On a robot's gripper, a pneumatic slide is screwed to the front of an upright plate. Its outer end plate runs out past the upright's edge, where hoses and hands could reach it from behind. A guard is wanted there. Positions are from the slide's middle.

- The upright is 15 mm thick and reaches 85 mm to either side.
- The end plate is 76 mm high and travels out to 268 mm. On one side of the gripper it carries a 20 mm thick arm on its outer face, which travels out to 288 mm, and the heads of the arm's screws to 296 mm.
- Four M8 screws hold the slide through the upright, at ±65 along it and ±28 mm in height. The guard may share them. Their heads must be reachable from behind.
- A frame bar passes 118 mm above.
- Someone may lean on the guard's free end: 300 N.
- It rides on the robot, so every kilogram counts.
- 3,000 a year, on left and right sides.

The guard has to stand out some 220 mm from the upright on four screws. A closed section does that with little weight, so it is a length of aluminium box tube, 100 × 40 mm with 5 mm walls. It needs only sawing and drilling in a jig.

It is 390 mm long, from the upright's inner edge to 305 mm out. The arm sets that length: 285 mm out would cover the end plate, but where the arm stands on the outer end plate, its screw heads would run 11 mm past the guard. At 305 mm the guard ends 9 mm beyond them. At 100 mm high it overlaps the plate by 12 mm above and below. A 300 N push at the tip makes 300 × 220 / 16,500 = 4 MPa at the upright's edge. The tube weighs 1.4 kg.

The slide's screws clamp the wall that lies on the upright. In the rear wall, 15 mm holes let heads and key through. The pattern is symmetric, so the same piece turned over serves the other side. Three 4 mm holes are drilled in the rear wall.

The model, in OpenSCAD:

```openscad
// Slide cover. y runs along the slide and z up, both from the slide's middle; x runs forward, with the upright's rear face at x = 60. The free end points to -y.

$fn = 96;
eps = 0.01;

// M8
CLEARANCE = 9;
COUNTERBORE = 15;

ADAPTER_T = 20;
BAR = [40, 30];
BAR_FRONT = ADAPTER_T + BAR[0];
UPRIGHT_W = 170;

// a rectangular tube behind the slide, out past the arm's screw heads
COVER_Y = [-305, UPRIGHT_W / 2];
COVER_H = 100;
COVER_W = 40;
COVER_WALL = 5;

SLIDE_SCREWS = [for (y = [-65, 65], z = [-28, 28]) [y, z]];

// A box between limits
module block(xs, ys, zs) {
    translate([xs[0], ys[0], zs[0]])
        cube([xs[1] - xs[0], ys[1] - ys[0], zs[1] - zs[0]]);
}

// Like holes through the wall that starts at x, at the [y, z] points
module holes(points, x, d) {
    for (p = points)
        translate([x - eps, p[0], p[1]])
            rotate([0, 90, 0])
                cylinder(d = d, h = COVER_WALL + 2 * eps);
}

module cover() {
    difference() {
        block([BAR_FRONT - COVER_W, BAR_FRONT], COVER_Y, [-COVER_H / 2, COVER_H / 2]);

        block([BAR_FRONT - COVER_W + COVER_WALL, BAR_FRONT - COVER_WALL],
              [COVER_Y[0] - eps, COVER_Y[1] + eps],
              [COVER_WALL - COVER_H / 2, COVER_H / 2 - COVER_WALL]);

        // the screws pass through the outer wall
        holes(SLIDE_SCREWS, BAR_FRONT - COVER_W, COUNTERBORE);
        holes(SLIDE_SCREWS, BAR_FRONT - COVER_WALL, CLEARANCE);
        holes([for (y = [-130, -190, -255]) [y, 0]], BAR_FRONT - COVER_W, 4);
    }
}

cover();
```
